- A rowing machine's seat rolls on thin aluminium strips that lie over the round tops of two rails. A screw holds each strip at each end; this part lies between the screw's washer and the strip.
- Strip: crown radius 16.5 mm across the rail, straight along it, 1.5 mm thick. The screw stands square to the crown, 13 mm from the strip's end.
- Screw: 4.8 mm thread, with a flat washer 10 mm across under its head.
- At the seat's front stop a grooved roller stands with its axle 31 mm from the screw and 21 mm above the crown. Its radius is 21 mm over the crown and 23 mm at 8 mm to either side. It must not touch.
- Visible, wiped with household cleaners, indoors.
- Needed: 12,000 a year.

A flat washer on a round crown would touch along a line and dent the thin strip. This part gives the washer a flat seat and the strip a fitted one.

It is an ABS moulding, 24 x 16 mm with 6 mm corners. The underside is a saddle of 16.5 mm radius. Thickness is 2.5 mm over the crown and about 4.6 mm at the long edges, where it wraps 2 mm down the sides and so cannot turn on its screw. The hole is 5.2 mm, free for the 4.8 mm thread.

Half its length is 12 mm, so it ends 1 mm inside the strip's end. Toward the seat it reaches to 19 mm from the roller's axle, where the tread is still about 5 mm above it. The mould parts along the saddle, so no slide is needed, and the sides have 0.6° of draft.

CAD program (CadQuery, mm):

```python
"""Screw cover."""

from math import radians, tan
import cadquery as cq

OVAL_W = 30
DRAFT = 0.6
STRIP_T = 1.5


def block(length, width, low, high, radius, taper=DRAFT):
    """A drafted block that narrows from z = low to z = high."""
    shrink = abs(high - low) * tan(radians(taper))
    base = cq.Sketch().rect(length, width).vertices().fillet(radius)
    top = (
        cq.Sketch()
        .rect(length - 2 * shrink, width - 2 * shrink)
        .vertices()
        .fillet(radius - shrink)
    )
    return (
        cq.Workplane("XY", origin=(0, 0, low))
        .placeSketch(base, top.moved(cq.Location(cq.Vector(0, 0, high - low))))
        .loft(ruled=True)
    )


oval = (
    cq.Workplane("YZ", origin=(0, 0, -OVAL_W / 2 - STRIP_T))
    .circle(OVAL_W / 2 + STRIP_T)
    .extrude(20, both=True)
)
screw_hole = cq.Workplane("XY").circle(2.6).extrude(5, both=True)

cover = block(24, 16, -3, 2.5, 6).cut(oval).cut(screw_hole)

result = cover
```
